- Third wheel of a servo's gear train: it takes 117 N at its teeth at stall and passes 0.87 N m to the pinion fixed in its middle.
- Datum: the wheel's axis and the face away from that pinion's working teeth; z toward them.
- Driving pinion: steel, 10 teeth, module 0.4, 25°, shift +0.3, tip 5 mm, 9.45 mm away on moulded centres, z −0.1 to 3. Reduction 3.7.
- Pinion in the middle: steel; nine stub teeth of module 0.6, 25°, shift +0.2, turned down to 5.2 mm, root 4.14 mm. Its shoulder lies at z 2.8.
- Room: a cover at z −0.3, another gear at z 3, and a 6.5 mm hub 11.1 mm away.
- Speed up to 259 rpm, in grease.
- 100,000 a year.

A reduction of 3.7 from ten teeth makes 37. Unshifted, they would mesh at 0.4 × 47/2 = 9.40 mm. The axes stand at 9.45 mm, so the wheel's shift is −0.17 against the pinion's +0.3, and the sum fills the extra 0.05 mm.

Brass runs well against steel and cuts fast. The blank is turned, reamed and broached, then hobbed while held on its notches, so the teeth run true to the pinion. At 2.8 mm it nearly fills the room between cover and gear. The root stress is estimated at 225 MPa, to be tested. The 15.4 mm tip circle passes the hub by 0.15 mm.

Each tooth is 0.045 mm thin, because moulded centres scatter and a tight mesh would bind.

The middle is reamed to 4.2 mm, clear of the stubs' roots. Nine notches, 0.01 mm tight, take the stubs. At 0.87 N m their flanks bear only about 30 MPa. A small chamfer lets the pinion in.

CAD program (CadQuery, mm):

```python
"""Wheel 3."""

import math
import cadquery as cq

MESH_3 = (0.4, 25, (10, 0.3, 5), (37, -0.17, 15.4))  # the driving pinion and this wheel, shifted out to centres of 9.45 mm
MESH_4 = (0.6, 25, (9, 0.2, 6.85), (28, -0.2, 17.6))  # the pinion in the middle, whose stubs the notches take, and the gear that it drives
BACKLASH = 0.015  # each tooth of the pinions and the output gear is thinner by this
WHEEL_BACKLASH = 0.045  # and each tooth of wheels 1 to 3, which takes up the scatter of the moulded centres
PRESS = 0.01


def pinion(mesh):
    """Module, teeth, shift, pressure angle and tip diameter of a mesh's small gear."""
    module, angle, (teeth, shift, tip), _ = mesh
    return module, teeth, shift, angle, tip


def wheel(mesh):
    module, angle, _, (teeth, shift, tip) = mesh
    return module, teeth, shift, angle, tip


def tip_d(gear):
    return gear[4]


def root_d(gear):
    module, teeth, shift = gear[:3]
    return module * (teeth + 2 * shift - 2.5)


WHEEL_3_B = 2.8
STUB_3 = 5.2
PILOT_3 = 4.2
BREAK = 0.1  # chamfer on the small turned pieces


def gear_outline(gear, thinner=BACKLASH):
    """Involute teeth, one of them centred on +x."""
    module, teeth, shift, angle, _ = gear
    alpha = math.radians(angle)
    pitch, tip, root = module * teeth / 2, tip_d(gear) / 2, root_d(gear) / 2
    base = pitch * math.cos(alpha)
    thickness = module * (math.pi / 2 + 2 * shift * math.tan(alpha)) - thinner

    def half(r):
        a = math.acos(min(base / r, 1))
        return thickness / (2 * pitch) + math.tan(alpha) - alpha - math.tan(a) + a

    def at(r, turn):
        return r * math.cos(turn), r * math.sin(turn)

    start, step = max(base, root), 2 * math.pi / teeth
    radii = [start + (tip - start) * f for f in (0, 0.1, 0.3, 0.6, 1)]
    outline = cq.Workplane("XY").moveTo(*at(root, -half(start)))
    for a in (k * step for k in range(teeth)):
        if start > root:
            outline = outline.lineTo(*at(start, a - half(start)))
        outline = (
            outline.spline([at(r, a - half(r)) for r in radii[1:]], includeCurrent=True)
            .threePointArc(at(tip, a), at(tip, a + half(tip)))
            .spline([at(r, a + half(r)) for r in radii[-2::-1]], includeCurrent=True)
        )
        if start > root:
            outline = outline.lineTo(*at(root, a + half(start)))
        outline = outline.threePointArc(at(root, a + step / 2), at(root, a + step - half(start)))
    return outline.close()


def stub_outline(mesh, stub):
    """The broached notches of a wheel: its pinion's stub teeth, less the press."""
    return gear_outline((*pinion(mesh)[:4], stub - PRESS), BACKLASH + PRESS)


mesh = MESH_3
face = WHEEL_3_B
pilot = PILOT_3
notches = stub_outline(MESH_4, STUB_3).extrude(face)

result = (
    gear_outline(wheel(mesh), WHEEL_BACKLASH)
    .extrude(face)
    .faces(">Z")
    .workplane(origin=(0, 0, face))
    .cskHole(pilot, pilot + 2 * BREAK, 90)
    .cut(notches)
)
```
